An upright wall stands at each end of a delivery robot's cargo space and ties deck, rails and skins together. 40 a year.

Datum: robot's middle; x outward, y across, z up from the hip axes.

- Deck top z = 92.5: M4 at x = 214, y = ±50, ±150, ±200.
- Two 20 mm square rails end at x = 188, y = ±225, z = 345: M5.
- Skin strips inside y = ±236: M4 at x = 206, z = 150 and 255.
- Front: hinge brackets, M4 at y = ±198, z = 110, 285, 348; lid motor, y = ±10, z = 326, 348; cowl ribs, y = ±110, z = 322, 342; mast bracket, M5 at y = 225, z = 290, with the corner above z = 280 free.
- Lid arms, 6 mm thick at y = ±207, swing through on a 58 mm radius about x = 235, z = 362.
- Front: a lid stop screw with a 10 mm head goes in from each side, along y, at x = 201, z = 359.
- Rear: lock, M4 at y = −20 and 42, z = 293, 337; speaker, M3 at y = −130, z = 174, 226.
- Lid torque 9 Nm.

Both ends need a wall with a foot and side faces, so I put both hole patterns in one piece and turn it round for the front. One part number then covers all 40.

It is 2 mm 5052, laser-cut and bent. The web's outer face is at x = 190. A foot folds outward onto the deck and takes six M4 screws. Two cheeks fold the same way to meet the skin strips, and they stiffen the web's edges. One cheek runs up to z = 350 beside its rail. The other stops at z = 275, which leaves the mast bracket's corner free.

Slots 8 mm wide let the 6 mm lid arms swing through, with 1 mm on each side. Large windows with rounded corners lighten the web, but leave metal where the hinge brackets are screwed on. Those brackets spread the lid's 9 Nm over three screws each, from z = 110 to 348, so the thin sheet does not take it at one spot.

CAD program (CadQuery, mm):

```python
"""Bulkhead. One cheek runs up to its rail, and a lid stop screw goes in over it; the other ends under the place of the mast bracket."""

import cadquery as cq

SHEET, THIN = 2.5, 2  # each is bent at an inside radius of one thickness
DECK_Z = 90
DECK_TOP = DECK_Z + SHEET
WALL_X, WALL_Y, WALL_Z, FOOT_X, CHEEK_Y, CHEEK_Z = 190, 234, 358, 222, 238, 350  # the bulkheads
RAIL_Y = 225
RAIL_Z = 345
STRIP_X, STRIP_Z = 206, (150, 255)
LID_PIVOT = (-235, 362)
LID_ARM_Y = 204
LID_ARM_T = 6
NECK_R = (46, 58)
HINGE_Y, HINGE_T, RIB_Y = 193, 10, 110
HINGE_SCREW_Z = (110, 285, 348)
CLEAR = {2.5: 2.9, 3: 3.4, 4: 4.5, 5: 5.5, 6: 6.6, 8: 8.5}
CLINCH = {3: (4.2, 6.3, 1.5), 4: (5.4, 7.9, 2), 5: (6.4, 8.7, 2)}  # shank, body, height

FOOT_SCREW_X, FLANGE_SCREW_Y = 214, (-150, -50, 50, 150)
WALL_FEET = [(FOOT_SCREW_X, y) for y in (-200, 200)]
WALL_IN = WALL_X - THIN
FLANGE_SCREWS = [(FOOT_SCREW_X, y) for y in FLANGE_SCREW_Y]  # through the deck into the tray's flange
RAIL_SCREWS = [(side * RAIL_Y, RAIL_Z) for side in (-1, 1)]
STRIP_SCREWS = [(STRIP_X, z) for z in STRIP_Z]
HINGE_SCREWS = [(side * (HINGE_Y + HINGE_T / 2), z) for side in (-1, 1) for z in HINGE_SCREW_Z]
GEARBOX_SCREWS = [(y, z) for y in (-10, 10) for z in (326, 348)]
RIB_NUTS = [(side * RIB_Y, z) for side in (-1, 1) for z in (322, 342)]
LOCK_SCREW_Y, LOCK_SCREW_Z = (-20, 42), (293, 337)  # for the lock post and the lock bracket
LOCK_SCREWS = [(y, z) for y in LOCK_SCREW_Y for z in LOCK_SCREW_Z]
MAST_NUT = [(RAIL_Y, 290)]
SPEAKER_AT = (-130, 200)
SPEAKER_SCREWS = [(SPEAKER_AT[0], SPEAKER_AT[1] + z) for z in (-26, 26)]


def end_plane():
    return cq.Workplane("YZ", origin=(WALL_X, 0, 0))


def windows(width, height, radius, points):
    """Openings with rounded corners, as deep as the wall."""
    return end_plane().pushPoints(points).rect(width, height).extrude(-THIN).edges("|X").fillet(radius)


# the wall and its foot
foot_top = DECK_TOP + THIN
wall = (
    cq.Workplane("XZ", origin=(0, WALL_Y, 0))
    .polyline([
        (FOOT_X, DECK_TOP), (WALL_IN, DECK_TOP), (WALL_IN, WALL_Z),
        (WALL_X, WALL_Z), (WALL_X, foot_top), (FOOT_X, foot_top),
    ])
    .close()
    .extrude(2 * WALL_Y)
    .edges(cq.selectors.NearestToPointSelector((WALL_X, 0, foot_top)))
    .fillet(THIN)
    .edges("|Y and <X and <Z")
    .fillet(2 * THIN)
)

# the cheeks
cheek_in = CHEEK_Y - THIN
cheeks = (
    cq.Workplane("XY", origin=(0, 0, STRIP_Z[0] - 20))
    .polyline([
        (FOOT_X, -CHEEK_Y), (WALL_IN, -CHEEK_Y), (WALL_IN, CHEEK_Y), (FOOT_X, CHEEK_Y),
        (FOOT_X, cheek_in), (WALL_X, cheek_in), (WALL_X, -cheek_in), (FOOT_X, -cheek_in),
    ])
    .close()
    .extrude(CHEEK_Z - STRIP_Z[0] + 20)
    .edges("|Z")
    .filter(lambda e: abs(e.Center().x - WALL_X) < 0.1)
    .fillet(THIN)
    .edges("|Z and <X")
    .fillet(2 * THIN)
)
short_cheek = cq.Workplane("XY", origin=(WALL_IN, WALL_Y, STRIP_Z[1] + 20)).box(
    FOOT_X - WALL_IN, CHEEK_Y - WALL_Y, WALL_Z - STRIP_Z[1], centered=False
)
wall = wall.union(cheeks).cut(short_cheek)

# openings in the wall
lid_slots = (
    end_plane()
    .pushPoints([(side * (LID_ARM_Y + LID_ARM_T / 2), WALL_Z) for side in (-1, 1)])
    .slot2D(2 * (WALL_Z - LID_PIVOT[1] + NECK_R[1] + 6), LID_ARM_T + 2, 90)
    .extrude(-THIN)
)
wall = (
    wall.cut(lid_slots)
    .cut(windows(170, 160, 15, [(0, 200)]))
    .cut(windows(44, 150, 15, [(-190, 195), (190, 195)]))
    .cut(windows(58, 46, 12, [(y, z) for y in (-126, 126) for z in (140, 268)]))
)

# screw and nut holes
wall_holes = (
    end_plane()
    .pushPoints(RAIL_SCREWS).circle(CLEAR[5] / 2)
    .pushPoints(HINGE_SCREWS + GEARBOX_SCREWS + LOCK_SCREWS).circle(CLEAR[4] / 2)
    .pushPoints(RIB_NUTS).circle(CLINCH[4][0] / 2)
    .pushPoints(MAST_NUT).circle(CLINCH[5][0] / 2)
    .pushPoints(SPEAKER_SCREWS).circle(CLEAR[3] / 2)
    .extrude(-THIN)
)
foot_holes = (
    cq.Workplane("XY", origin=(0, 0, DECK_TOP))
    .pushPoints(WALL_FEET + FLANGE_SCREWS)
    .circle(CLEAR[4] / 2)
    .extrude(THIN)
)
cheek_holes = (
    cq.Workplane("XZ", origin=(0, CHEEK_Y, 0))
    .pushPoints(STRIP_SCREWS)
    .circle(CLEAR[4] / 2)
    .extrude(2 * CHEEK_Y)
)
result = wall.cut(wall_holes).cut(foot_holes).cut(cheek_holes)
```
